A round rack, 25 mm in diameter with a flat 4 mm deep along its rear, slides up and down through the gear housing of a sausage stuffer, and needs a guide at each end of the housing. Each guide sits in a 29 mm bore, 20 mm deep from the housing's end face. A sheet cover with a 32.5 mm hole lies 2 to 3 mm outside that face. The pinion pushes the rack forward, away from its flat, with up to 0.5 kN on a guide in hard use and 1.2 kN if the crank is forced. At the top of the stroke a 34 mm washer on the rack comes up against the lower guide, and it must not hit the cover. The rack gets wet and is worked by hand, so the guide should need no oil. The same piece serves both ends: 6,000 a year.

Acetal runs on a wet steel rack without oil, so I turn the guide from acetal tube. With the nose it is 24.5 mm long, and a forced crank presses it with 1,200 / (25 x 24.5) = 2 MPa, which is light for this plastic.

The body is 29.08 mm for a press fit in the 29 mm bore, with a chamfered end to start it. The bore is 25.2 mm, and the press takes up some of that play.

A 36 mm flange, 1.5 mm thick, stops against the housing. It is wider than the hole in the cover, so the guide can't work its way out. Beyond the flange a 31 mm nose passes through the cover and stands 1.5 mm proud of it. The washer therefore meets plastic before it reaches the sheet, and pushes the flange squarely onto the housing.

CAD program (CadQuery, mm):

```python
"""Rack guide. The flange lies under z = 0, trapped between housing and cover; the nose shows through the cover."""

import cadquery as cq

RACK_D = 25
GUIDE_D, GUIDE_L, GUIDE_FLANGE_D, GUIDE_FLANGE, GUIDE_NOSE_D, GUIDE_OUT = 29, 20, 36, 1.5, 31, 4.5


def turned(*points):
    """A solid of revolution about Z through (radius, z) points."""
    return cq.Workplane("XZ").polyline(points).close().revolve(360, (0, 0), (0, 1))


bore, seat, flange, nose = RACK_D / 2 + 0.1, GUIDE_D / 2 + 0.04, GUIDE_FLANGE_D / 2, GUIDE_NOSE_D / 2

result = turned(
    (bore, -GUIDE_OUT),
    (nose, -GUIDE_OUT),
    (nose, -GUIDE_FLANGE),
    (flange, -GUIDE_FLANGE),
    (flange, 0),
    (seat, 0),
    (seat, GUIDE_L - 1.5),
    (seat - 0.5, GUIDE_L),
    (bore, GUIDE_L),
)
```
